- The carriage of a syringe pump: presses the plunger with 157 N, 19 to 34 mm above its guides.
- Datum: the lead screw's axis, 11 mm above a deck. Screw 8 mm; a 6 mm rod 30 mm to each side at the same height.
- Bought bushes, one at each face. Rods: 8 × 4 mm, flange 10 × 1. Screw: 10 × 4 mm, flange 12 × 1.
- An 11 mm round half-nut bar slides crosswise at screw height, past screw and front rod. Its spring ends 22 mm behind the screw. An M3 dog-point screw keys it 15 mm in front.
- A 12 mm button on the bar has an 11 mm inner face, 40.5 mm in front of the screw at rest. It must stop after 2 mm.
- A plunger plate's tabs, 12 mm high and 2 mm thick, lie 81 mm apart inside, 26 mm above the axis, each held by an M4 knob.
- Length along the rods costs stroke.
- 400 a year.

The length comes from what has to pass inside. Two 4 mm bushes and the 11 mm bar between them, with 0.5 mm clear on each side, make 20 mm. That puts the bush centres 16 mm apart, so the worst thrust loads each bush with 157 × 34 / 16 / 2 = 167 N, or 7 MPa on 6 × 4 mm. Bronze takes that.

I mill it from 6061 bar and anodise it. All bush seats are reamed in one set-up, since four bushes on two rods bind if they don't line up.

It is 85 mm wide, with 2.15 mm recesses that take the tabs and stop them turning. It runs 2 mm above the deck, and its top at 50 mm is 5 mm above the axis of the largest plunger.

The bar's bore starts in a 13 mm well, 3.7 mm deep. The button's chamfer seats in the 0.3 mm lead-in at its floor, which ends the travel at 2 mm.

The part in CadQuery (millimetres):

```python
"""Pusher. z = 0 is the deck, 11 mm below the lead screw's axis, which runs along x at y = 0. The front is at -y, and the face at x = 20 presses the plunger."""

import cadquery as cq

PITCH = {3: 0.5, 4: 0.7, 5: 0.8, 6: 1.0}
LEAD_IN = 0.3
EDGE_BREAK = 0.25
REAM_STOCK = 0.2  # a reamed hole is drilled this much smaller
REAM_SHORT = 1.0  # and this much deeper
AXIS_H = 11
ROD_Y = 30
PUSHER_L = 20
PUSHER_W = 85
PUSHER_H = 50
PUSHER_LIFT = 2
PUSHER_R = 4
BUSH_D = 8
BUSH_L = 4
BUSH_FLANGE = 1
BUSH_SEAT = 10.3
STEADY_D = 10
STEADY_SEAT = 12.3
NUT_BORE = 11
NUT_FLOOR = 22
NUT_SUNK = 2
RELEASE = 2
DOG_Y = -15
DOG_SCREW_L = 6
BUTTON_WELL = 13
WELL_DEPTH = NUT_SUNK + RELEASE - LEAD_IN  # the button's chamfer seats in the bore's lead-in, and holds the half nut clear of rod, screw and dog point
RECESS = 2.15
RECESS_PLAY = 0.25
PLUNGER_TAB_H = 37
PLUNGER_TAB_W = 12
KNOB_THREAD = 9.5


def drill_depth(size, thread):
    return thread + 2.5 * PITCH[size]


def tapped_hole(at, size, thread):
    threaded = at.cskHole(size, size + 0.2, 90, thread)
    return threaded.newObject(at.vals()).hole(size - PITCH[size], drill_depth(size, thread))


def reamed_hole(at, diameter, depth):
    reamed = at.cskHole(diameter, diameter + 2 * LEAD_IN, 90, depth)
    return reamed.newObject(at.vals()).hole(diameter - REAM_STOCK, depth + REAM_SHORT)


def on_left(body, x, ys, z=AXIS_H):
    plane = cq.Workplane("ZY", origin=(x, 0, z))
    return body.copyWorkplane(plane).pushPoints([(0, y) for y in ys])


def on_right(body, x, ys, z=AXIS_H):
    plane = cq.Workplane("YZ", origin=(x, 0, z))
    return body.copyWorkplane(plane).pushPoints([(y, 0) for y in ys])


def on_front(body, x, y, z):
    return body.copyWorkplane(cq.Workplane("XZ", origin=(x, -y, z))).pushPoints([(0, 0)])


def on_back(body, x, y, z):
    return body.copyWorkplane(cq.Workplane("ZX", origin=(x, y, z))).pushPoints([(0, 0)])


pusher = (
    cq.Workplane("XY", origin=(0, 0, PUSHER_LIFT))
    .box(PUSHER_L, PUSHER_W, PUSHER_H - PUSHER_LIFT, centered=(False, True, False))
    .edges("|X").edges(">Z").fillet(PUSHER_R)
    .faces("<X or >X").edges().chamfer(EDGE_BREAK)
)

recesses = (
    cq.Workplane("YZ")
    .pushPoints([(y, PLUNGER_TAB_H) for y in (-PUSHER_W / 2, PUSHER_W / 2)])
    .rect(2 * RECESS, PLUNGER_TAB_W + 2 * RECESS_PLAY)
    .extrude(PUSHER_L)
)
pusher = pusher.cut(recesses)
for side in (on_front, on_back):
    at = side(pusher, PUSHER_L / 2, PUSHER_W / 2 - RECESS, PLUNGER_TAB_H)
    pusher = tapped_hole(at, 4, KNOB_THREAD)

for ys, bore, seat in (((-ROD_Y, ROD_Y), BUSH_D, BUSH_SEAT), ([0], STEADY_D, STEADY_SEAT)):
    pusher = on_right(pusher, PUSHER_L, ys).cboreHole(bore, seat, BUSH_FLANGE, PUSHER_L)
    pusher = on_left(pusher, 0, ys).cboreHole(bore, seat, BUSH_FLANGE, PUSHER_L)
    pusher = on_right(pusher, PUSHER_L - BUSH_FLANGE, ys).cskHole(bore, bore + 2 * LEAD_IN, 90, BUSH_L)
    pusher = on_left(pusher, BUSH_FLANGE, ys).cskHole(bore, bore + 2 * LEAD_IN, 90, BUSH_L)

pusher = on_front(pusher, PUSHER_L / 2, PUSHER_W / 2, AXIS_H).cskHole(
    BUTTON_WELL, BUTTON_WELL + 2 * LEAD_IN, 90, WELL_DEPTH
)
pusher = reamed_hole(
    on_front(pusher, PUSHER_L / 2, PUSHER_W / 2 - WELL_DEPTH, AXIS_H),
    NUT_BORE,
    PUSHER_W / 2 - WELL_DEPTH + NUT_FLOOR - REAM_SHORT,
)
pusher = tapped_hole(on_left(pusher, 0, [DOG_Y]), 3, DOG_SCREW_L)

result = pusher
```
